A robot vacuum's dust bin needs a clear cover that seals it and by which the owner lifts it out, about 0.2 kg when full. From the bin's rim and front edge: the rim is 74 mm long and 134 wide, with 6 mm corners, under a soft gasket 2 mm thick; the filter tray fills the rim's height from 57 to 67 back, and its pull tab reaches forward to 49, starting 8.6 mm below the rim; catches 8 mm wide and 3 high stand out 0.8 from the middle of both short ends, with flat undersides 8 mm below the rim; and the robot's lid closes 4 mm above it. Beside each catch a recess 26 mm wide and 14 deep, open from above, leaves room for a fingertip down to 14 mm below the rim; we need 100,000 a year.

The lid leaves no height for a handle, so I sink one: two wells, 22 x 20 mm and 13 deep, with a 10 mm bridge between them for thumb and finger. They end ahead of the filter's tab.

The plate is 2 mm thick. Squeezed by 30%, the gasket puts its top at 3.4 mm, under the lid. So thin a plate would bow between the latches and leak, so a lip 8 mm deep and 1.5 thick runs round inside the bin, ahead of the filter.

A latch at each end, 16 mm wide and 1.4 thick, has an eye that snaps over the catch. It stands 0.1 off the wall and so holds by 0.7 mm, which matters because the bin hangs on it. Below the catch it flares out by 3.5 mm, for a fingertip to pull once the bin is out: in the recess only 1.5 mm is free under its end. I estimate a little over 2% strain beside the eye, to be tested by repeated opening.

Clear ABS shows how full the bin is. Each latch's outside and eye take one slide.

CAD program (build123d, mm):

```python
"""Bin cover. The bin is lifted by the bridge between its two wells. The bin's rim lies at z = 70, its front edge at x = -5."""

from build123d import *

LEFT, RIGHT = SIDES = (-1, 1)
FAR = 400  # beyond every piece
THIN = 2
RIB = 1.5
DRAFT, LEAST_DRAFT, DEEP_DRAFT = 1, 0.6, 1.5  # degrees
SQUEEZE = 0.3
BIN_X = (-5, 69)
BIN_W = 134
BIN_CORNER = 6
BIN_WAIST = 62
BIN_RIM = 70
GRIP_X, GRIP_WELL, GRIP_BRIDGE = 27, (22, 20, 13), 10  # wells for thumb and finger in the bin's cover
LATCH_W, LATCH_T, LATCH_KNEE, LATCH_FLARE, LATCH_EYE, COVER_SEAL, COVER_BEAM = 16, 1.4, 61, 3.5, (9, 4.5), 2, 8
LATCH_GAP = 0.1  # between the bin's wall and the knee of each latch
FILTER_X = 52
FINGER_Z = 56
BIN_COVER_Z = BIN_RIM + COVER_SEAL * (1 - SQUEEZE)
CUT, KEEP = Mode.SUBTRACT, Mode.INTERSECT


def level(z):
    return Plane.XY.offset(z)


def drafted(sketch, height, angle=DRAFT, mode=Mode.ADD):
    """Extrudes a level sketch up or down, narrowing by the draft angle."""
    solids = []
    for face in sketch.faces():
        solid = Solid.extrude(face, (0, 0, height))
        sides = [f for f in solid.faces() if abs(f.normal_at().Z) < 0.5]
        solids.append(solid.draft(sides, Plane(face.center(), z_dir=(0, 0, height)), angle) if angle else solid)
    add(solids, mode=mode)


def pad(xs, ys, z0, z1, corner=0, angle=DRAFT, mode=Mode.ADD):
    """A rectangle at z0, drafted toward z1."""
    with BuildSketch(level(z0)) as outline:
        with Locations((sum(xs) / 2, sum(ys) / 2)):
            Rectangle(abs(xs[1] - xs[0]), abs(ys[1] - ys[0]))
        if corner:
            fillet(outline.vertices(), corner)
    drafted(outline.sketch, z1 - z0, angle, mode)


def span(width, middle=0):
    return middle - width / 2, middle + width / 2


def grown(limits, by):
    return limits[0] - by, limits[-1] + by


def outline(points, rounds=None, mode=Mode.ADD):
    """A polygon in the open sketch, with some of its corners rounded."""
    face = Face(Wire.make_polygon(points))
    for index, radius in (rounds or {}).items():
        face = face.fillet_2d(radius, [face.vertices().sort_by_distance((*points[index], 0))[0]])
    add(face if face.normal_at().Z > 0 else -face, mode=mode)


COVER_LIP = (BIN_X[0] + 3.3, FILTER_X - 0.3), span(BIN_W - 6.6)


def latch_section(side):
    """(y, z) of a latch of the bin's cover, down its outside and up its inside. Its end flares out, for a fingertip."""
    inner, outer = BIN_W / 2 + LATCH_GAP, BIN_W / 2 + LATCH_GAP + LATCH_T
    points = [(outer, BIN_COVER_Z), (outer - 0.1, LATCH_KNEE + 0.5), (inner + LATCH_FLARE + 0.8, LATCH_KNEE - LATCH_FLARE + 0.8),
              (inner + LATCH_FLARE, LATCH_KNEE - LATCH_FLARE), (inner, LATCH_KNEE), (inner - 0.1, BIN_COVER_Z)]
    return [(side * y, z) for y, z in points]


def grip_wells(wall, z0, mode):
    long, wide, deep = GRIP_WELL
    for side in SIDES:
        pad(grown(span(long, GRIP_X), wall), grown(span(wide, side * (GRIP_BRIDGE + wide) / 2), wall), z0, BIN_COVER_Z + THIN - deep - wall, 5 + wall, DEEP_DRAFT, mode)


middle, edge = sum(BIN_X) / 2, BIN_W / 2
with BuildPart() as cover:
    pad(BIN_X, span(BIN_W), BIN_COVER_Z, BIN_COVER_Z + THIN, BIN_CORNER, 0)
    pad(span(LATCH_W, middle), grown(span(BIN_W), LATCH_GAP + LATCH_T), BIN_COVER_Z, BIN_COVER_Z + THIN, 0, 0)
    fillet(cover.edges().group_by(Axis.Z)[-1], 0.6)
    pad(*COVER_LIP, BIN_COVER_Z, BIN_COVER_Z - COVER_BEAM, 3, LEAST_DRAFT)  # a deep lip keeps it flat against the gasket
    pad(*(grown(limits, -RIB) for limits in COVER_LIP), BIN_COVER_Z, BIN_COVER_Z - COVER_BEAM, 1.5, -LEAST_DRAFT, CUT)
    grip_wells(RIB, BIN_COVER_Z, Mode.ADD)
    grip_wells(0, BIN_COVER_Z + THIN, CUT)
    for side in SIDES:
        with BuildPart():
            with BuildSketch(Plane.YZ.offset(middle)):
                outline(latch_section(side))
            extrude(amount=LATCH_W, both=True)
            pad(span(LATCH_W, middle), span(FAR), BIN_COVER_Z, FINGER_Z, 0, LEAST_DRAFT, KEEP)
        pad(span(LATCH_EYE[0], middle), (side * edge, side * (edge + 3)), BIN_WAIST, BIN_WAIST + LATCH_EYE[1], 0, 0, CUT)

result = cover.part
```
